An air polisher's grip must spin freely, yet pull off when a collar is drawn back. You hold the three 2.5 mm balls that latch it. Datum: the face of the fixed spigot's flange, which you clamp; z towards the grip.

- Neck: M12 × 0.5 female thread to z 5.2.
- Spigot: a 9.15 mm register, z 0 to 2, centres you.
- Grip's socket: a 9.15 mm shaft turns inside you; its flange stops on your end at z 21.7. Its ball groove is at z 17.9. The balls reach in to 4.1 mm radius latched, 5.05 mm freed.
- Collar's liner: a 12.2 mm lip slides on you and must stop at z 15.9; a 13.3 mm land ahead of it covers the balls.
- Collar spring: rests on a 1 mm snap ring, 11.4 mm bore, at z 5.5.

Balls must stay in with the grip off. Loads: 24 N pull on test; 100 N sideways, 26 mm beyond your end. Removable for seal changes. 3,000 a year.

Balls and a turning shaft wear this part, so it is stainless 420, turned, drilled, hardened and ground.

One 9.2 mm bore runs right through. It fits both the spigot's register and the socket's shaft with 0.05 mm of play, so the two share an axis. Outside, the body is 12 mm and threaded up to the snap ring's groove. At z 15.9 it steps up to a 13.2 mm head, which stops the liner's lip and fits inside its land.

The pockets are 2.6 mm wide and 1.75 mm deep in the head's 2 mm wall. A 2.25 mm throat finishes each, so a ball reaches the socket's groove but can't fall through.

The weak section is the snap ring's groove, 11.4 mm over 9.2. The side load acts 42 mm from it: 4,220 Nmm / 84 mm³ = 50 MPa, little for this steel. A slot across the end, 2 mm wide and 1.2 mm deep, takes a key.

The part in OpenSCAD (millimetres):

```openscad
// Cage.

$fn = 96;

EDGE = 0.2;  // broken edges
LEAD = 0.3;  // lead-ins of threads and seals
BRANCH_BORE = 9.2;
THREAD = 12;
CAGE_AT = 26;
HEAD_AT = 41.9;
CAGE_D = 13.2;
KEY_SLOT = 2;  // a key unscrews the whole latch, which bares the swivel's O-rings
KEY_SLOT_DEPTH = 1.2;
BALLS = 3;
BALL_D = 2.5;
BALLS_AT = 43.9;
POCKET_DEPTH = 1.75;
THROAT_D = 2.25;
STOP_AT = 31.5;
STOP_BORE = 11.4;
STOP_T = 1;
GRIP_AT = 47.7;

// Holes evenly spaced round the axis, drilled inward from radius r, that end in the drill's point.
module radial(d, r, z, depth, count) {
    for (i = [0 : count - 1])
        rotate([0, 0, 360 * i / count])
            translate([0, 0, z])
                rotate([0, 90, 0])
                    rotate_extrude()
                        polygon([
                            [0, r + d],
                            [d / 2, r + d],
                            [d / 2, r - depth],
                            [0, r - depth - d / 2 / tan(59)]
                        ]);
}

CAGE_L = GRIP_AT - CAGE_AT;
CAGE_THREAD = STOP_AT - CAGE_AT;
CAGE_HEAD = HEAD_AT - CAGE_AT;

// [diameter, z], up the outside and back down the bore
CAGE_OUT = [
    [THREAD - 2 * LEAD, 0],
    [THREAD, LEAD],
    [THREAD, CAGE_HEAD],
    [CAGE_D, CAGE_HEAD],
    [CAGE_D, CAGE_L - LEAD],
    [CAGE_D - 2 * LEAD, CAGE_L]
];
CAGE_BORE = [
    [BRANCH_BORE + 2 * EDGE, CAGE_L],
    [BRANCH_BORE, CAGE_L - EDGE],
    [BRANCH_BORE, 0]
];

module groove() {
    rotate_extrude()
        translate([STOP_BORE / 2, CAGE_THREAD])
            square([THREAD - STOP_BORE / 2, STOP_T + 0.1]);
}

module key_slot() {
    translate([0, 0, CAGE_L])
        cube([KEY_SLOT, 2 * CAGE_D, 2 * KEY_SLOT_DEPTH], center = true);
}

module cage() {
    difference() {
        rotate_extrude()
            polygon([for (p = concat(CAGE_OUT, CAGE_BORE)) [p[0] / 2, p[1]]]);

        groove();
        key_slot();

        radial(BALL_D + 0.1, CAGE_D / 2, BALLS_AT - CAGE_AT, POCKET_DEPTH, BALLS);
        radial(THROAT_D, CAGE_D / 2, BALLS_AT - CAGE_AT, BALL_D, BALLS);  // the throat keeps each ball in
    }
}

cage();
```
